Each motor of a drone hangs from the end of an arm tube on two of these pieces, each with a cap over the tube.

Datum: the tube's axis. The tube is 28.575 mm across. The motor's mounting plate, 2.28 mm thick, lies 17.5 mm below the axis, and M3 × 8 screws come up through it at 18 mm to either side. M3 × 25 screws come down through the cap on the same lines; their tips reach 7.5 mm below the axis. The tube must be gripped before both halves touch.

Along the tube the pieces sit 30 and 12.5 mm inboard of the rotor's axis. A screw head 7.6 mm across stands between them, 20 mm inboard. A spinning shim of 7.5 mm radius turns about the rotor's axis.

Thrust is 48 N, so the outer piece pushes up with 48 × 30 / 17.5 = 82 N. The pod shelters it from rain. 1,600 a year.

At 1,600 a year the profile should come straight off a sheet. I cut it by laser from 6.35 mm 6061-T6, then drill and tap it in a jig and tumble it.

The thickness is set by the neighbours. The outer saddle has 12.5 − 7.5 = 5 mm on the rotor's side and 7.5 − 3.8 = 3.7 mm on the screw head's side. Half of 6.35 mm leaves 1.8 and 0.5 mm.

The upper faces stop 0.3 mm short of the tube's axis, so the screws squeeze the tube and not the joint.

One M3 thread runs right through on each side and takes both screws. The upper one enters 7.2 mm and the lower 5.7 mm, out of 17.2 mm, so their tips stay 4.3 mm apart. The saddle is 43 mm wide, which leaves 2 mm of metal outside each thread. A load of 82 N is light for this section.

The part in CadQuery (millimetres):

```python
"""Pod saddle, drawn upside down: the tube's axis is z, and the face that lies on the motor's plate is at y = +17.5."""

import cadquery as cq

CLAMP_GAP = 0.3  # each half stops so far short of the tube's axis
CLAMP_T = 6.35
TUBE_D = 28.575
POD_CLAMP = dict(bore=TUBE_D, high=17.5, half=21.5, bolts=18)


def clamp_body(bore, high, half, thick, **_):
    tube = cq.Workplane("XY").circle(bore / 2).extrude(thick, both=True)
    return (
        cq.Workplane("XY", origin=(0, CLAMP_GAP, 0))
        .box(2 * half, high - CLAMP_GAP, thick, centered=(True, False, True))
        .cut(tube)
        .edges("|Z and <Y")
        .chamfer(0.4)
    )


bolts = POD_CLAMP["bolts"]

half = (
    clamp_body(**POD_CLAMP, thick=CLAMP_T)
    .faces(">Y")
    .workplane(origin=(0, POD_CLAMP["high"], 0))
    .pushPoints([(bolts, 0), (-bolts, 0)])
    .hole(3)
)

result = half
```
